Along each side of an unmanned aircraft's pod, at its waist, a member must tie the cross frames together and give the lower shell an edge to bond to. Distances run forward from the firewall's front face. The pod's inside is 223 mm from the centreline there, 271 at 1,625 and about 170 at 2,265; the nose ends at 2,409. Frames stand at 194, 322, 777, 894, 967, 1,028, 1,605 and 1,928, and will be notched at their outer edges to suit. Near the nose the member also carries a shelf with half a kilogram of electronics, 20 N at 3.8 g. Eighty are needed a year, half of them for the left side.

The loads are small. What matters is a true outline, because the frames and the thin shell take their position from this strip.

A straight batten would have to be bent to the pod's curve and would push back on the frames while the glue sets. Laser-cut plywood has the curve in it from the start. I cut it 6 mm thick, lying flat, and 22 mm wide measured across the aircraft. The outer edge follows the inside of the shell with 0.1 mm for glue, and the upper face is a ledge for the electronics shelf.

It starts at the firewall and runs 2,265 mm in one length, past the last frame, to where the nose closes in. Both faces are flat and alike, so the same part turned over serves the left side.

The part in CadQuery (millimetres):

```python
"""Longeron, the right one. x runs out from the pod's centreline, y forward; y = 0 lies 225 mm ahead of the firewall's front face."""

import math
from itertools import accumulate
import cadquery as cq

POD_WALL = 2.9
BOND = 0.1  # glue line between a shell and its frames
FIREWALL_Y, NOSE_Y, WAIST_Z = -238, 2184, 820
BELLY_Z, BELLY_SLOPE = 555, 0.036  # the belly falls toward the nose
POD_PLAN = [(FIREWALL_Y, 226), (100, 240), (450, 251), (800, 260), (1100, 268), (1400, 274), (1650, 270), (1800, 255), (1910, 229),
            (2000, 194), (2077, 151), (2133, 104), (2171, 52), (NOSE_Y, 0)]  # y, half width at the waist
LONGERON = (22, 6)


def sin(degrees):
    return math.sin(math.radians(degrees))


def waterline(f):
    """The pod's outline at the share f of the way from its waist to the belly."""
    corner = 1 - math.sqrt(1 - f**7)
    width, nose = 1 - 0.06 * f - 0.3 * corner, 15 * f + 400 * (1 - math.sqrt(1 - f * f))
    half = [(w * width, y - nose * (y - FIREWALL_Y) / (NOSE_Y - FIREWALL_Y)) for y, w in POD_PLAN]
    return half + [(-x, y) for x, y in half[-2::-1]]


def level_z(f, y):
    return WAIST_Z + f * (BELLY_Z - BELLY_SLOPE * (y - FIREWALL_Y) - WAIST_Z)


def pod_room(wall):
    """The room inside the pod below its waist, lofted through waterlines; it runs past waist and firewall."""
    levels = [sin(88.5 * k / 13) for k in range(14)]
    top = levels[-1]
    grid = [[cq.Vector(x, y, level_z(f / top, y)) for x, y in waterline(f)] for f in levels]
    steps = [0, *accumulate((b - a).Length for a, b in zip(grid[0], grid[0][1:]))]
    wires = []
    for k, (f, line) in enumerate(zip(levels, grid)):
        below, above, last = grid[max(k - 1, 0)], grid[min(k + 1, len(grid) - 1)], len(line) - 1
        runs = [(line[min(i + 1, last)] - line[max(i - 1, 0)]).normalized() for i in range(len(line))]
        normals = [run.cross(a - b).normalized() for run, a, b in zip(runs, below, above)]
        sink = wall * (1 if k == len(levels) - 1 else abs(normals[2].z)) if k else 6
        points = []
        for i, (p, n) in enumerate(zip(line, normals)):
            flat = cq.Vector(n.x, n.y, 0)
            p = p - flat * ((wall - sink * abs(n.z)) / flat.Length**2)
            y = FIREWALL_Y - 16 if i in (0, last) else p.y
            points.append(cq.Vector(p.x - 0.04 * (p.y - y) * math.copysign(1, p.x), y, level_z(f / top, y) + sink))
        wires.append(cq.Wire.assembleEdges([cq.Edge.makeSpline(points, parameters=steps), cq.Edge.makeLine(points[-1], points[0])]))
    return cq.Solid.makeLoft(wires)


def cut_through(solid, z):
    """The section of a solid at the height z."""
    level = cq.Face.makePlane(9000, 9000, cq.Vector(0, 0, z), cq.Vector(0, 0, 1))
    return solid.intersect(level).Faces()[0]


width, thickness = LONGERON
section_z = WAIST_Z - thickness / 2
section = cut_through(pod_room(POD_WALL + BOND), section_z)
slab = cq.Workplane(obj=cq.Solid.extrudeLinear(section, cq.Vector(0, 0, thickness))).translate((0, 0, -section_z - thickness / 2))

window = (
    cq.Workplane("XY")
    .box(400 - 100, 2040 - (FIREWALL_Y + 13), 2 * thickness, centered=(False, False, True))
    .translate((100, FIREWALL_Y + 13, 0))
)

result = slab.intersect(window).cut(slab.translate((-width, 0, 0)))
```
